Each slot of a motor's stator needs insulation between the copper and the steel. The stack is 60 mm long.

Measured from the shaft axis, a slot has a round bottom of 3.5 mm radius centred at 30.5 mm. Its straight walls close in at 10° each to a shoulder at 24 mm, where the slot is 4.8 mm wide. Wires of 0.63 mm are laid in through the open side that faces the bore, and a separate wedge then closes that side, with legs that reach 2.6 mm into the slot.

The winding is fed from a 210 V link and runs at about 107 °C. The wires bend sideways as they leave the stack. Everything is impregnated with resin afterwards. Copper room is short, so take as little as you can. Yearly need: 90,000.

A folded film takes the least room from the copper, so I use polyester 0.25 mm thick. That covers the test voltage for a 210 V winding with ease, and polyester stands 107 °C in long service. The blank is about 24 mm wide, cut on a steel-rule die and folded hot so that it keeps the slot's shape while the wires go in.

The section is a U that lies against both walls and the round bottom. It ends at the shoulder, 24 mm from the axis, and stays open towards the bore for winding. No wall is left bare, and the wedge's legs have the full 2.6 mm to lap.

The liner is 66 mm long, 3 mm more than the stack at each end. There the wires turn over the sharp edge of the end sheet, and the cuff keeps them off it and lengthens the path to the steel.

The part in FreeCAD (millimetres):

```python
"""Slot liner."""

import FreeCAD as App
import Part
from FreeCAD import Vector
from math import cos, radians, sin, tan

SLOTS = 18
SLOT_PITCH = 360 / SLOTS
STACK_L = 60
STATOR_SLOT = (30.5, 3.5, 24, 2.2)  # centre and radius of its round bottom, radius of its shoulder, opening
LINER_T = 0.25
CUFF = 3


def polar(r, angle):
    return r * cos(radians(angle)), r * sin(radians(angle))


def lean(length, angle):
    return length * tan(radians(angle))


def slot_half_width(slot, r, inset=0):
    """Half the width of a slot between parallel teeth, r from the axis."""
    centre, radius = slot[:2]
    return (radius - inset) / cos(radians(SLOT_PITCH / 2)) - lean(centre - r, SLOT_PITCH / 2)


def slot_shape(slot, inset=0):
    """A round-bottomed slot on +x, from its shoulder outward."""
    centre, radius, shoulder, _ = slot
    dx, dy = polar(radius - inset, 90 + SLOT_PITCH / 2)
    half = slot_half_width(slot, shoulder, inset)
    top = Vector(centre + dx, dy, 0)
    bottom = Vector(centre + dx, -dy, 0)
    sides = Part.makePolygon([top, Vector(shoulder, half, 0), Vector(shoulder, -half, 0), bottom])
    arc = Part.Arc(bottom, Vector(centre + radius - inset, 0, 0), top).toShape()
    return Part.Face(Part.Wire(sides.Edges + [arc]))


LINER_L = STACK_L + 2 * CUFF

liner = slot_shape(STATOR_SLOT).extrude(Vector(0, 0, LINER_L))
liner = liner.cut(slot_shape(STATOR_SLOT, LINER_T).extrude(Vector(0, 0, LINER_L)))

result = liner
Part.show(result)
```
